- Limits the stroke of a slide: it is fixed on a moving guide shaft and backs a rubber pad that strikes the slide's body.
- Shaft: hardened, ground, 15.86 mm. It must not be marked or drilled.
- Pad: 39 mm across, 6 mm thick, in front of the collar.
- At the longest stroke, 17 mm of shaft remain behind the pad.
- The machine's base lies 20.6 mm from the shaft's axis, all along the travel.
- The user moves the collar to any place with a hexagon key.
- Steady push: up to 805 N on one collar, from thrust at 1.0 MPa and the weight of the load and moving parts. Shocks come on top.
- 1,000 a year; oil mist.

A hardened shaft offers no hold to a set screw's point, so the collar clamps all round. It is turned from free-cutting steel, slit on one side by 1.6 mm, and blackened.

The 38.1 mm outside backs nearly the whole pad and clears the machine's base by 1.6 mm. The width of 10 mm leaves 7 mm of shaft behind it at the longest stroke.

One #10-32 socket screw closes the slit, 12 mm from the axis. Its head sits in a counterbore, inside the round outline. At 5.5 N m it pulls about 5.7 kN. Counting only that force on two sides with a friction of 0.1, the collar holds 1.1 kN against the steady 805 N. Its grip under shock must be tested.

The model, in CadQuery:

```python
"""Stop collar."""

import cadquery as cq

INCH = 25.4
LEAD = 0.5  # chamfer of the bore's and the outside's edges
NO10_D = 4.83
COLLAR_SCREW_CLEAR, COLLAR_SCREW_COUNTERBORE = 5.1, 8.4
SHAFT_BORE = 5 / 8 * INCH
SLIT_W = 1.6  # width of the slit that the screw closes
COLLAR_D, COLLAR_W = 1.5 * INCH, 10
COLLAR_SCREW_X = 12
COLLAR_SEAT_Y = 5.5


def port_side(x, y, z):
    """A workplane whose Z points to +Y, square to the shaft, and whose X points along the shaft."""
    return cq.Workplane("ZX", origin=(x, y, z))


collar = (
    cq.Workplane("XY")
    .cylinder(COLLAR_W, COLLAR_D / 2)
    .faces(">Z")
    .workplane()
    .hole(SHAFT_BORE)
    .edges("%CIRCLE")
    .chamfer(LEAD)
)
collar = (
    collar.copyWorkplane(port_side(COLLAR_SCREW_X, COLLAR_D / 2, 0))
    .pushPoints([(0, 0)])
    .cboreHole(COLLAR_SCREW_CLEAR, COLLAR_SCREW_COUNTERBORE, COLLAR_D / 2 - COLLAR_SEAT_Y, COLLAR_D / 2)
    .pushPoints([(0, 0)])
    .hole(NO10_D, COLLAR_D)
)
collar = collar.cut(cq.Workplane("XY").box(COLLAR_D, SLIT_W, COLLAR_W, centered=(False, True, True)))

result = collar
```
